The aileron servo of an unmanned aircraft's left wing must come out through the underside, complete, for a quick change in the field. This hatch closes the opening and carries the servo.

Datum: the aileron's hinge line in the pushrod's plane, 4.3 mm above the chord plane and 50 mm ahead of the trailing edge; x forward, y outboard.

- Opening 74 x 76 mm, corners 4 mm, centred at x 55, y -17. The aerofoil there has a 225 mm chord, 12% thickness and 3% camber.
- A ledge lies 1.35 mm inside the surface. Four 2.2 mm tapping screws sit 5 mm in from the opening's edges, in 6.4 mm recesses whose floors lie 2.4 mm inside the surface.
- The servo's axis lies along y at x 60, z 0. Its case fills x 38 to 68, y -36 to -4 and z -5 to 5. Its tabs rest at y -13, with screws at x 34.5 and 71.5.
- Its arm, 15 mm long and 2 mm thick, swings up to 17 degrees either way at y 0 and reaches out below the wing.
- Peak torque is 0.8 N m.
- 80 a year.

I sinter it in nylon: plate, screw bosses and servo posts come as one piece, curved to the wing.

The plate is 1.2 mm thick, and 2.5 mm under the servo, with 0.4 mm of room round its edge. Each screw passes a 5.8 mm boss, with 0.6 mm of play in the frame's recess, and its head sits 0.5 mm into the plate.

Two posts, 6 x 8 mm, stand under the servo's tabs. At the arm's end 0.8 N m makes 53 N. Shared by two posts and acting about 8 mm above the plate, it gives 27 x 8 / 48 = 4.5 MPa. The rod pulls to one side of the posts, which adds about 3 MPa, so they still need no ribs. A plate of 1.2 mm under them would be too thin, though. The pull would act about 9 mm above it and turn each foot with 243 N mm one way and about 190 the other, 310 together. For a foot of about 4 mm radius that makes 0.95 x 310 / (4 x 1.2²) = 51 MPa. The servo's torque also presses one foot down and lifts the other with 800 / 37 = 22 N, which adds about 1.5 x 22 / 1.2² = 23 MPa. Together that is 74 MPa, and sintered nylon breaks at about 50. So I thicken the plate inward to 2.5 mm from x 28 to 82 and y -45 to 11. The posts are shorter by that much, and their feet turn with about 275 N mm. That brings the stress to 10.5 + 5.3 = 16 MPa. The thick part clears the frame's screw bosses and leaves over 1 mm under the servo. Holes of 1.7 mm take the servo's tapping screws.

The arm passes through a slot of 16 x 4 mm. Its end sweeps about 7 mm each way, and the slot gives 8.

CAD program (CadQuery, mm):

```python
"""Left servo hatch, drawn in its place in the outer wing panel.

The origin is the leading edge at the panel's inner end, on the chord plane; x forward, y outboard, z up.
The brief's datum lies at x -182.8, y 401.8, z 4.3, turned 2.5 degrees clockwise as seen from above.
"""

import math
import cadquery as cq

HALF_SPAN = 1800
SEAM_Y = 635
ROOT_CHORD, TIP_CHORD, TIP_SWEEP, TIP_LENGTH = 250, 175, 25, 60
WING_THICK, WING_CAMBER, EDGE = 0.12, 0.03, 1.6  # of the chord; trailing edge in mm
HATCH_T, HATCH_SCREW_IN = 1.2, 5
HATCH_SEAT, HATCH_PLAY = 6.4, 0.6  # the frame's recess for a boss; play round each boss, screw and head
SERVO_FLOOR_T, SERVO_FLOOR_IN = 2.5, 10  # the plate under the servo: thickness; in from the opening's edges, clear of the frame's bosses
FLAP_CHORD = 50
AILERON_START = 270
AILERON_HINGE_Z = 4.3
AILERON_LINK = -286
LINK_L = 60
SERVO_TAB_Y = -13
SERVO_SCREW_X = (-25.5, 11.5)
AILERON_BAY = (55, -17, 74, 76)
OUTER_SPAN = HALF_SPAN - SEAM_Y
OUTER_END = OUTER_SPAN - TIP_LENGTH
TAPER = (ROOT_CHORD - TIP_CHORD) / OUTER_SPAN
SWEEP = TIP_SWEEP / OUTER_SPAN
HINGE_SWEEP = math.degrees(math.atan(TAPER - SWEEP))


def chord(y):
    return ROOT_CHORD - TAPER * y


def nose(y):
    return -SWEEP * y


def hinge(y):
    return nose(y) - chord(y) + FLAP_CHORD


def point(u, y, inset=0):
    """A point of the wing's lower surface, u of the chord behind the nose; inset is measured inward."""
    def bare(u):
        half = 5 * WING_THICK * (0.2969 * u ** 0.5 - 0.126 * u - 0.3516 * u ** 2 + 0.2843 * u ** 3 - 0.1036 * u ** 4)  # NACA law
        mean = WING_CAMBER * (1 - ((u - 0.4) / (0.4 if u < 0.4 else 0.6)) ** 2)
        return nose(y) - chord(y) * u, chord(y) * (mean - half) - u * EDGE / 2

    (x, z), (x1, z1) = bare(u), bare(u + 1e-9)
    run = math.hypot(x1 - x, z1 - z)
    return cq.Vector(x + inset * (z1 - z) / run, y, z - inset * (x1 - x) / run)


def surface_z(x, y, inset=0):
    """The height of the lower surface."""
    low, high = 0.001, 1
    for _ in range(22):
        u = (low + high) / 2
        low, high = (u, high) if point(u, y, inset).x > x else (low, u)
    return point(u, y, inset).z


def points(y, inset, first=0.06, last=0.97):
    return [point(first + (last - first) * (1 - math.cos(k * math.pi / 40)), y, inset) for k in range(21)]


def section(y, outer, inner):
    a, b = points(y, outer), points(y, inner)[::-1]
    return cq.Wire.assembleEdges([
        cq.Edge.makeSpline(a, parameters=list(range(len(a)))),
        cq.Edge.makeLine(a[-1], b[0]),
        cq.Edge.makeSpline(b, parameters=list(range(len(b)))),
        cq.Edge.makeLine(b[-1], a[0]),
    ])


def layer(prism, outer, inner):
    """The plate between two insets of the lower surface, inside an upright prism."""
    box = prism.val().BoundingBox()
    wires = [section(y, outer, inner) for y in (box.ymin - 1, box.ymax + 1)]
    return cq.Workplane(obj=cq.Solid.makeLoft(wires, True)).intersect(prism)


def post(d, x, y, z0, z1):
    return cq.Workplane("XY", origin=(x, y, z0)).circle(d / 2).extrude(z1 - z0)


# The middle of the aileron's hinge line in its panel, y along the line
axis_y = (AILERON_START + OUTER_END) / 2
aileron_axis = cq.Location((hinge(axis_y), axis_y, AILERON_HINGE_Z), (0, 0, 1), -HINGE_SWEEP)
frame = aileron_axis * cq.Location((0, AILERON_LINK, 0))
servo = frame * cq.Location((LINK_L, 0, 0))

x, y, length, width = AILERON_BAY
bay = cq.Workplane(cq.Plane(frame)).center(x, y)

plan = bay.box(length - 0.8, width - 0.8, 80).edges("|Z").fillet(3.6)
hatch = layer(plan, 0, HATCH_T)

# Where the four screws of the hatch meet the lower surface
screws = bay.rect(length - 2 * HATCH_SCREW_IN, width - 2 * HATCH_SCREW_IN, forConstruction=True).vertices().vals()
for screw in screws:
    x, y, _ = screw.toTuple()
    z = surface_z(x, y)
    hatch = (
        hatch.union(post(HATCH_SEAT - HATCH_PLAY, x, y, z + 0.7, z + 2.4))
        .cut(post(4.2 + HATCH_PLAY, x, y, z - 2, z + 0.5))
        .cut(post(2.2 + HATCH_PLAY, x, y, z, z + 3))
    )

# Carries the servo on two posts, which stand on a thicker floor; its arm swings in a slot.
floor = bay.box(length - 2 * SERVO_FLOOR_IN, width - 2 * SERVO_FLOOR_IN, 80).edges("|Z").fillet(4)
hatch = hatch.union(layer(floor, HATCH_T / 2, SERVO_FLOOR_T))  # keeps the posts' feet from breaking the plate

for x in SERVO_SCREW_X:
    spot = (servo * cq.Location((x, SERVO_TAB_Y - 4, 0))).toTuple()[0]
    foot = surface_z(spot[0], spot[1], 0.7) - spot[2]
    servo_post = (
        cq.Workplane("XZ", origin=(x, SERVO_TAB_Y, 0))
        .moveTo(0, (foot + 3.5) / 2)
        .rect(6, 3.5 - foot)
        .moveTo(0, 0)
        .circle(1.7 / 2)
        .extrude(8)
    )
    hatch = hatch.union(cq.Workplane(obj=servo_post.val().moved(servo)))

result = hatch.cut(cq.Workplane(cq.Plane(servo)).rect(16, 4).extrude(-20))
```
